Please design the ring that keeps an aluminium piston from touching its 25 mm honed and anodised bore.

It sits in the middle of the piston's length, in a groove 8 mm wide. The groove's floor is two ledges, 21 mm across and 1.4 mm wide, one at each side. A 20 mm magnet lies between them. The piston's metal is 24.6 mm across on both sides of the groove. It is built from two halves, so the ring need not stretch over anything.

The ring slides at up to 0.8 m/s in grease, from -20 to 60 °C. It doesn't seal, and side load is small because the rod has its own bush and a floating joint. 3,000 pieces a year.

The ring must take up the side play before the metal does. At 24.9 mm outside and 21.1 mm inside it lets the piston move about 0.12 mm sideways, while the metal has 0.2 mm.

Acetal slides well on the anodised bore but grows with heat: 72 mm of circumference x 0.00011 x 40 K is 0.3 mm. A 1.5 mm slit takes that, so the ring can't seize when warm. The width, 7.8 mm, leaves 0.2 mm in the groove.

It is moulded with the parting line round its widest line, at mid-width, and 0.5° of draft toward both edges. Its running face is therefore slightly crowned. The gate is on a flat 0.6 mm deep, opposite the slit, which keeps its scar off the bore. The wall there is still 1.3 mm.

The model, in CadQuery:

```python
"""Wear band."""

import math
import cadquery as cq

BAND_OD, BAND_ID, BAND_W, BAND_FLAT, BAND_SLIT, DRAFT = 24.9, 21.1, 7.8, 0.6, 1.5, 0.5

lean = BAND_W / 2 * math.tan(math.radians(DRAFT))
outer, inner, flat = BAND_OD / 2, BAND_ID / 2, BAND_OD / 2 - BAND_FLAT

band = (
    cq.Workplane("XZ")
    .polyline([(outer, 0), (outer - lean, BAND_W / 2), (inner + lean, BAND_W / 2), (inner, 0)])
    .close()
    .revolve(360, (0, 0), (0, 1))
)

# keeps the gate's scar off the bore
gate_flat = (
    cq.Workplane("XZ")
    .polyline([(flat, 0), (BAND_OD, 0), (BAND_OD, BAND_W / 2), (flat - lean, BAND_W / 2)])
    .close()
    .extrude(outer, both=True)
)

# room to grow when warm
slit = (
    cq.Workplane("YZ")
    .polyline([
        (BAND_SLIT / 2, 0),
        (BAND_SLIT / 2 + lean, BAND_W / 2),
        (-BAND_SLIT / 2 - lean, BAND_W / 2),
        (-BAND_SLIT / 2, 0),
    ])
    .close()
    .extrude(-BAND_OD)
)

result = band.cut(gate_flat).cut(slit).mirror("XY", union=True)
```
